- One of two equal legs that hold a satellite receiver above a beam of a multirotor.
- Datum: the beam's top face, directly below the receiver's centre. x runs along the beam.
- Beam: 50 mm wide, 3 mm wall, reached from above only.
- Receiver: 84 mm across, 90 g, flat underside 93 mm above the datum. Four M4 threads from below at x ±10, y ±30 mm. Each leg takes the two on its own side. A 4 mm lead drops from the middle of the underside.
- The two legs stand opposite each other, at x ±27 mm.
- The receiver must not sway with the rotors, which turn at 40 to 52 Hz.
- Landing shock: 7 g. Outdoors.
- 80 a year.

The weight is trifling; stiffness decides. A Z of 3.04 mm sheet gives a flange at the top, an upright and a foot. Two such legs, tied together by the receiver, sway at an estimated 150 Hz, well above the rotors.

The foot points outward, so its two 4.9 mm rivet holes, 18 mm from the upright's middle and 28 mm apart, can be reached from above, outside the receiver's rim. It is 48 mm wide and stays on the 50 mm beam. The M4 threads are 60 mm apart, so the top widens to 72 mm, and the upright tapers between the two widths.

The top flange points inward and stops 2.5 mm short of the centre, so the two legs leave a 5 mm gap for the receiver's 4 mm lead. 5052-H32 folds cleanly at a 4 mm inside radius. The blank is laser-cut with its holes, folded twice and tumbled.

CAD program (CadQuery, mm):

```python
"""Receiver leg. The origin lies on the beam's top face under the upright's middle, 27 mm from the brief's datum; x points outward."""

import cadquery as cq

SIDES = (-1, 1)
BEAM = 50
PLATE = 3.04
BEND_R = 4
CLEAR = {3: 3.4, 4: 4.5, 5: 5.5, 6: 6.6, 8: 9}
RIVET_HOLE = 4.9
BEAM_Z = 615
BEAM_TOP = BEAM_Z + BEAM / 2
GNSS_Z = 733
GNSS_BOLT = (10, 30)
STAND_W, STAND_FOOT_W, STAND_SPAN, STAND_FOOT, STAND_TOP, STAND_RIVET = 72, 48, 54, 28, 24.5, (18, 14)


def both(*xs):
    return [s * x for x in xs for s in SIDES]


def mirrored(*half):
    return [*half, *((-x, y) for x, y in reversed(half))]


STAND_H = GNSS_Z - BEAM_TOP

leg = (
    cq.Workplane("XZ")
    .polyline([
        (-STAND_TOP, STAND_H), (PLATE / 2, STAND_H), (PLATE / 2, PLATE), (STAND_FOOT, PLATE),
        (STAND_FOOT, 0), (-PLATE / 2, 0), (-PLATE / 2, STAND_H - PLATE), (-STAND_TOP, STAND_H - PLATE),
    ])
    .close()
    .extrude(STAND_W / 2, both=True)
)

# inside and outside of each bend
for x, z, r in [
    (-PLATE / 2, STAND_H - PLATE, BEND_R),
    (PLATE / 2, STAND_H, BEND_R + PLATE),
    (PLATE / 2, PLATE, BEND_R),
    (-PLATE / 2, 0, BEND_R + PLATE),
]:
    leg = leg.edges(cq.selectors.NearestToPointSelector((x, 0, z))).fillet(r)

outline = (
    cq.Workplane("YZ")
    .polyline(mirrored((STAND_FOOT_W / 2, 0), (STAND_FOOT_W / 2, 18), (STAND_W / 2, STAND_H - 18), (STAND_W / 2, STAND_H)))
    .close()
    .extrude(STAND_FOOT, both=True)
)
leg = leg.intersect(outline)

rivet_holes = (
    cq.Workplane("XY")
    .pushPoints([(STAND_RIVET[0], v) for v in both(STAND_RIVET[1])])
    .circle(RIVET_HOLE / 2)
    .extrude(PLATE)
)
bolt_holes = (
    cq.Workplane("XY", origin=(0, 0, STAND_H))
    .pushPoints([(GNSS_BOLT[0] - STAND_SPAN / 2, v) for v in both(GNSS_BOLT[1])])
    .circle(CLEAR[4] / 2)
    .extrude(-PLATE)
)

result = leg.cut(rivet_holes).cut(bolt_holes)
```
